- Closes the back of a steel key box and anchors six padlocks.
- Datum: floor underside, mid-length, this wall's outer face; y is positive outward.
- The floor turns up in a lip along the back: outer face at y = −1, flat from z = 2 to 14.
- Flat end panels have their outer faces at x = ±121; their edges reach y = −2. Below, they bear on floor flanges 14 high.
- The lid's underside is at z = 147, its skirt's inner face at y = 1. Skirt holes are 10 wide, z = 120 to 138, every 30 from x = −60 to 90. Each shackle also passes through a hole in the lid's 1 mm top, 10 wide, y = −20.5 to −2.5, at the same x.
- The lid turns about x = −127.7. With one 6 mm shackle in any place, its far end, 253 mm from the axis, may rise 38 mm at most.
- A shackle at x = −60 can pull up with 380 N.
- Indoor use, red; 3,000 pieces a year.

This is a shallow channel in 1 mm DC01: laser cut, with one 14 mm flange folded forward at each end. Two folds facing the same way, 244 mm apart, are easy on an ordinary brake.

The wall starts at z = 2, above the floor's bend, and laps the lip by 12 mm for spot welds. The end flanges lap the panels by 12 mm too. Their lower ends are cut at 45 degrees to meet the floor's flanges. The top stops at 146.5, so the lid doesn't land on it.

The holes are 10 mm wide and start at z = 120 with the skirt's. Four are 18 mm long. The two nearest the hinge are 15 mm, because a 6 mm shackle at x = −60 then leaves 9 mm of play and 34 mm of rise at the lid's end. Full-length holes would give 45 mm.

The model, in CadQuery:

```python
"""Rear wall. Its origin lies on the floor, under the middle of its outer face."""

import math
import cadquery as cq

T = 1  # this wall, the floor, the end panels and the lid
BEND_R = 1  # inside radius in the 1 mm sheet
OUTER_R = BEND_R + T
SEAM = 0.2  # gap where two flanges meet
MITRE = SEAM / math.sqrt(2)  # how far this gap sets each mitre back
LENGTH = 244
SEAT = 147  # the lid lands on the end panel far from the hinge
HEIGHT = SEAT - 0.5  # the other rims lie lower, so that the hinge can't bind
FLANGE = 14
TOP = SEAT + T
HOLE_L, HOLE_W = 18, 10
PLACES, PITCH, FIRST_X = 6, 30, -60
PLACE_X = [FIRST_X + k * PITCH for k in range(PLACES)]
SIDE_HOLE_Z = TOP - 19
NEAR_PLACES, NEAR_HOLE_L = 2, 15


def side_holes(length=HOLE_L, places=PLACE_X):
    """Upright padlock holes, in a plane parallel to the long walls; all begin at the same height."""
    z = SIDE_HOLE_Z - (HOLE_L - length) / 2
    return (
        cq.Workplane("XZ")
        .pushPoints([(x, z) for x in places])
        .slot2D(length, HOLE_W, 90)
        .extrude(T)
    )


def near_holes():
    """The walls' short holes; a 7 mm bar still passes on the slant from the hole in the lid's top."""
    return side_holes(NEAR_HOLE_L, PLACE_X[:NEAR_PLACES])


def wall_holes():
    return near_holes().union(side_holes(HOLE_L, PLACE_X[NEAR_PLACES:]))


# One U with the floor and the front wall would be too deep for the brake, so this wall is lapped on
wall = (
    cq.Workplane("XY", origin=(0, -FLANGE, OUTER_R))
    .box(LENGTH, FLANGE, HEIGHT - OUTER_R, centered=(True, False, False))
    .edges("|Z and >Y")
    .fillet(OUTER_R)
    .faces("<Y or <Z or >Z")
    .shell(-T)
)

mitres = (
    cq.Workplane("YZ")
    .polyline([(0, MITRE), (-FLANGE, FLANGE + MITRE), (-FLANGE, MITRE)])
    .close()
    .extrude(LENGTH, both=True)
)

result = wall.cut(mitres).cut(wall_holes())
```
